This hinged lid closes a waste-water tank that is evacuated in use and carried to the sink by it.

Datum: the tank's rim (z = 0), the seam to the next tank (x = 0, outward positive), the dock's front (y = 0).

- Tank outline: x = 0.3 to 150.2, y = −0.6 to 238.3, outer corners of 40.5 mm radius. A 3 mm foam gasket on the rim is squeezed to 2.2 mm.
- The lid needs a hand recess, open to the seam. The tank's seam wall is notched for it from y = 56 to 174, down to z = −22.7, gasket included.
- Hinge: 3 mm pins at x = 25 and 92, y = 243.8, z = 0.6, between tank lugs 5.4 mm apart. It opens to about 110 degrees.
- Filler cap at (121, 44): 35 mm flange seated at z = 16.6, a 28 × 2 mm O-ring on a 28.1 mm stem, its seat at z = 12.4. Its latch, turning in a 19 mm circle, passes through.
- Loads: 12 kPa of vacuum; a full tank, 44 N.
- Splashes, detergent. 100,000 a year.

Vacuum presses on about 140 × 229 mm, or 0.012 × 32,000 = 385 N. A plain 2.5 mm plate of that size would sag. The hand recess, 58 mm wide and 37 mm deep, is a stiff box, but it stops short of the front and rear walls and rests on the rim only at the seam. Its inner end hangs from the top, which so spans about 146 mm from seam to flank and at 2.5 mm would see up to 0.012 × 146² / 8 / (2.5² / 6) = 31 MPa. ABS yields at about 40 MPa, and under a load that returns with every use, wet with detergent, it should stay below about 15 MPa.

The top and the recess are therefore 4 mm thick, which brings 0.012 × 146² / 8 / (4² / 6) = 12 MPa. The underside follows the shallow dish and the cap's sunk seat, so that 4 mm remain there too. The recess has 2.5 mm walls only for the first 8 mm from the seam, where they meet the gasket.

The lid is injection moulded. The cavity forms top and recess, and two slides the hinge holes, which are 3.2 mm so that the lid swings freely on its pins.

The cap's bore is 31.2 mm, which squeezes the O-ring's 2 mm cord to 1.56 mm. An 18-degree lead-in, 1.7 mm long, lets the ring slide in uncut. The ledge below has a 28.4 mm hole, through which the latch passes.

The recess has no undercut, since the mould pulls straight. The hand therefore pinches between recess and flank, 93 mm apart, which is to be tried with a full tank.

The part in CadQuery (millimetres):

```python
"""Right lid, drawn as the left one and then mirrored, so that outward is -x. z = 0 is the floor under the dock; the tank's rim lies at z = 411."""

import math
import cadquery as cq

DRAFT = 0.6
DOCK_WALL = 2.5
LID_WALL = 4  # top and recess, which bear the vacuum
DOCK_COVE = DOCK_WALL / 2
ROOT_COVE = 0.6
HALF, DEPTH, CORNER, DOCK_H = 150, 238, 40, 430
TANK_RIM = 411
LID_RIM = TANK_RIM + 1.2
CAP_AT, CAP_D, DISH_X, SCOOP_X, SCOOP_Y0, SCOOP_Y1, SCOOP_DEEP = (121, 44), 35, 107, 58, 58, 171, 37
HINGE_Y = 243.8
HINGE_Z = 411.6
HINGE_X = (25, 92)
LID_PIN_HOLE = 3.2
CAP_Z = DOCK_H - 2.4
CAP_SEAL_Z = DOCK_H - 6.6
SEAL_BORE, LEAD_IN, LEAD_IN_ANGLE = 31.2, 1.7, 18  # for an O-ring 28 x 2, to ISO 3601-2
GASKET_T = 3
GASKET_SQUEEZE = 0.8
GASKET_TOP = TANK_RIM + GASKET_T - GASKET_SQUEEZE


def polar(radius, degrees, about=(0, 0)):
    return about[0] + radius * math.cos(math.radians(degrees)), about[1] + radius * math.sin(math.radians(degrees))


def outline(*corners):
    """A sketch through corners (u, v) or (u, v, radius)."""
    points = [cq.Vector(c[0], c[1], 0) for c in corners]
    sketch = cq.Sketch().face(cq.Wire.makePolygon(points, close=True))
    for point, corner in zip(points, corners):
        if len(corner) > 2:
            nearest = cq.selectors.NearestToPointSelector(point.toTuple())
            sketch = sketch.reset().vertices(nearest).fillet(corner[2])
    return sketch.reset()


def rect(u0, u1, v0, v1):
    return outline((u0, v0), (u1, v0), (u1, v1), (u0, v1))


def hull(workplane, *circles):
    """The belt line round circles (u, v, radius), given anticlockwise."""
    ways = [math.degrees(math.atan2(b[1] - a[1], b[0] - a[0]) - math.acos((a[2] - b[2]) / math.dist(a[:2], b[:2])))
            for a, b in zip(circles, circles[1:] + circles[:1])]
    for k, a in enumerate(circles):
        wrap = (ways[k] - ways[k - 1]) % 360
        start, middle, end = (polar(a[2], ways[k - 1] + wrap * f, a) for f in (0, 0.5, 1))
        workplane = workplane.lineTo(*start) if k else workplane.moveTo(*start)
        workplane = workplane.threePointArc(middle, end)
    return workplane.close()


def tapered(sketch, start, end, draft=DRAFT):
    """The sketch drawn from start to end along z, narrowing by the draft; walls up to 3 high stay straight."""
    length = abs(end - start)
    solid = cq.Workplane("XY").placeSketch(sketch).extrude(length, taper=draft if length > 3.01 else 0)
    if end < start:
        solid = solid.mirror("XY")
    return solid.translate((0, 0, start))


def disc(at, diameter, start, end):
    return cq.Workplane("XY", origin=(at[0], at[1], min(start, end))).circle(diameter / 2).extrude(abs(end - start))


def flared(solid, level, radius):
    """A pad that hangs from a ceiling at that level, with its root rounded."""
    ceiling = cq.Workplane("XY", origin=(0, 0, level)).box(1000, 1000, 1, centered=(True, True, False))
    root = cq.selectors.BoxSelector((-50, 0, level - 0.01), (HALF, DEPTH, level + 0.01))
    return ceiling.union(solid).edges(root).fillet(radius).cut(ceiling)


def tank_plan(inset=0, seam=0, seam_corner=1.6):
    """The left half of the tower: inset on its outer sides, seam on the side that faces the other tank."""
    x0, x1, corner = 0.3 + seam, HALF + 0.2 - inset, CORNER + 0.5 - inset
    return outline((x0, inset - 0.6, seam_corner), (x1, inset - 0.6, corner), (x1, DEPTH + 0.3 - inset, corner), (x0, DEPTH + 0.3 - inset, seam_corner))


def scoop(grow=0):
    """The hand recess between the lids, seen from the side."""
    floor = DOCK_H - SCOOP_DEEP - grow
    return outline((SCOOP_Y0 - grow, DOCK_H + 1), (SCOOP_Y0 + 6 - grow, floor, 5 + grow), (SCOOP_Y1 - 3 + grow, floor, 26 + grow), (SCOOP_Y1 + grow, DOCK_H + 1))


def scoop_solid(grow, x0):
    solid = cq.Workplane("YZ", origin=(x0, 0, 0)).placeSketch(scoop(grow)).extrude(SCOOP_X + grow + 1 - x0)
    solid = solid.intersect(tapered(rect(-20, SCOOP_X + grow, 30, 200), DOCK_H, DOCK_H - 50, draft=3))
    return solid.faces(">X").edges("not >Z").fillet(DOCK_COVE + grow)


def recess(wall):
    level = DOCK_H - LID_WALL - 1.6
    below = tapered(rect(-20, HALF, 0, DEPTH), 380, level, draft=0)
    return flared(scoop_solid(wall, 1).intersect(below), level, ROOT_COVE)


def dish(grow, x0=-5):
    return outline((x0, SCOOP_Y0 - grow), (DISH_X + grow, SCOOP_Y0 - grow, 6 + grow), (DISH_X + grow, SCOOP_Y1 + 3 + grow, 14 + grow), (x0, SCOOP_Y1 + 3 + grow))


def hinge_lug(x0, x1):
    """A lug with draft both ways from the hinge's level."""
    span = rect(x0, x1, DEPTH - 3, DEPTH + 30)
    lug = hull(
        cq.Workplane("YZ", origin=(x0 - 1, 0, 0)),
        (HINGE_Y, HINGE_Z, 4), (HINGE_Y + 10, HINGE_Z, 2), (DEPTH + 0.3, LID_RIM + 9, 0.6), (DEPTH + 0.3, LID_RIM + 1, 0.6),
    ).extrude(x1 - x0 + 2)
    return lug.intersect(tapered(span, HINGE_Z, HINGE_Z + 16).union(tapered(span, HINGE_Z, HINGE_Z - 16)))


def make_left_lid():
    rim, ceiling = LID_RIM, DOCK_H - LID_WALL
    lid = tapered(tank_plan(-0.9), rim, DOCK_H).faces(">Z").edges().fillet(1.2)
    lid = lid.cut(tapered(tank_plan(DOCK_WALL - 0.9, DOCK_WALL), rim, ceiling).faces(">Z").edges().fillet(DOCK_COVE))
    lid = lid.cut(tapered(tank_plan(0.2, -3), rim, GASKET_TOP))  # seat of the gasket

    # shallow dish, and the deep recess inside it
    lid = lid.union(tapered(dish(LID_WALL, 1.5), ceiling, ceiling - 1.6))
    lid = lid.union(recess(DOCK_WALL))  # shows only beside the seam, where it meets the gasket
    lid = lid.union(tapered(rect(8, HALF, 0, DEPTH), DOCK_H, 380).intersect(recess(LID_WALL)))
    lid = lid.cut(tapered(dish(0), DOCK_H, DOCK_H - 1.6))
    lid = lid.cut(scoop_solid(0, -1))

    # seat of the cap; its seal slides in over a lead-in with rounded edges
    bore, mouth = SEAL_BORE / 2, SEAL_BORE / 2 + LEAD_IN * math.tan(math.radians(LEAD_IN_ANGLE))
    lid = lid.union(disc(CAP_AT, CAP_D + 2 * LID_WALL, ceiling, CAP_Z - LID_WALL))
    lid = lid.union(disc(CAP_AT, SEAL_BORE + 4, CAP_Z - LID_WALL, CAP_SEAL_Z - 1.7))
    seat = outline((0, DOCK_H), (CAP_D / 2 + 0.4, DOCK_H), (CAP_D / 2 + 0.4, CAP_Z), (mouth, CAP_Z, 0.3), (bore, CAP_Z - LEAD_IN, 0.6), (bore, CAP_SEAL_Z), (0, CAP_SEAL_Z))
    lid = lid.cut(cq.Workplane("XZ", origin=(*CAP_AT, 0)).placeSketch(seat).revolve(360, (0, 0, 0), (0, 1, 0)))
    lid = lid.cut(disc(CAP_AT, 28.4, CAP_SEAL_Z - 1.7, CAP_SEAL_Z))

    for x in HINGE_X:
        lid = lid.union(hinge_lug(x - 2.4, x + 2.4))
    return lid.cut(cq.Workplane("YZ", origin=(0, HINGE_Y, HINGE_Z)).circle(LID_PIN_HOLE / 2).extrude(HALF))


result = make_left_lid().mirror("YZ")
```
